Between a vehicle's telescoping roof and its fuse compartment there is a stretch that never moves but must come off for service. This part covers it. Datum: vehicle centreline, z above the floor, y to the rear.

- Behind: the last, fixed roof sheet, stainless. Its front edge is at y = -365, its outside 690 wide, its eaves at z = 344, rising 7° to a ridge in the middle. It stays in place.
- In front: the fuse compartment's hood has a thin upright rib from y = -497 to -495. This part is carried by that rib and comes off with the hood.
- Below: flat decks at z = 260 on both sides.
- Dropped bolts and drips must not reach the 48 V gear underneath.
- It should match the roof. One per vehicle, 40 a year.

I continue the roof's own shape in the same metal: 304 sheet, 2 mm thick, laser-cut flat and bent three times, at both eaves and at the ridge. One piece from deck to deck has no lengthwise seam to leak.

Its inside is made to the roof's outside, 690 wide, so it lies on the fixed sheet like a lid. It laps that sheet by 20, from y = -365 to -345. Because it laps over and not under, drips run off outwards, and it lifts straight up with the hood while the roof stays put.

At the front it reaches y = -503, through the rib and 6 beyond. That gives room to weld it to the rib. The side walls come down to the deck at 260, so nothing rolls in underneath.

The whole piece is only 158 long, short enough for any press brake that takes the roof.

The model, in FreeCAD:

```python
"""Cover tail. Its rear edge lies at y = 0 here, which is y = -345 on the vehicle; x and z are the vehicle's own."""

import math
import FreeCAD as App
import Part
from FreeCAD import Vector

DECK_TOP = 260
LEAF_T = 2
LEAF_STEP = 5
ROOF_SLOPE = 7
LEAF_X = 370
LEAF_EAVES = 366
TAIL_Y = (-503, -345)


def outline(points, radii):
    """A face with the given corners, each rounded to its radius; 0 leaves a corner sharp."""
    arcs = []
    for k, (p, radius) in enumerate(zip(points, radii)):
        if not radius:
            arcs.append((p, p, p))
            continue
        back = (points[k - 1] - p).normalize()
        ahead = (points[(k + 1) % len(points)] - p).normalize()
        half = back.getAngle(ahead) / 2
        reach = radius / math.tan(half)
        middle = p + (back + ahead).normalize() * (radius / math.sin(half) - radius)
        arcs.append((p + back * reach, middle, p + ahead * reach))
    edges = []
    for k, (start, middle, end) in enumerate(arcs):
        edges.append(Part.LineSegment(arcs[k - 1][2], start).toShape())
        if radii[k]:
            edges.append(Part.Arc(start, middle, end).toShape())
    return Part.Face(Part.Wire(edges))


def folded(path, thick, ends):
    """Sheet bent along a path in x and z that turns right at each bend. The metal lies to the right of the path; the inside radius is one thickness."""
    points = [Vector(x, ends[0], z) for x, z in path]
    ways = [(b - a).normalize() for a, b in zip(points, points[1:])]
    rights = [Vector(w.z, 0, -w.x) for w in ways]
    others = [p + (a + b) * (thick / (1 + a.dot(b))) for p, a, b in zip(points, [rights[0], *rights], [*rights, rights[-1]])]
    bends = len(points) - 2
    radii = [0] + [2 * thick] * bends + [0, 0] + [thick] * bends + [0]
    section = outline(points + others[::-1], radii)
    return section.extrude(Vector(0, ends[1] - ends[0], 0))


def gable(half, eaves, foot):
    return [(-half, foot), (-half, eaves), (0, eaves + half * math.tan(math.radians(ROOF_SLOPE))), (half, eaves), (half, foot)]


def leaf_path(inset, foot):
    """The outside of the telescoping roof's outermost sheet, set in by a distance."""
    return gable(LEAF_X - inset, LEAF_EAVES - inset * math.tan(math.radians(45 - ROOF_SLOPE / 2)), foot)


TAIL_PATH = leaf_path(5 * LEAF_STEP - LEAF_T, DECK_TOP)

result = folded(TAIL_PATH, LEAF_T, (0, TAIL_Y[0] - TAIL_Y[1]))
Part.show(result)
```
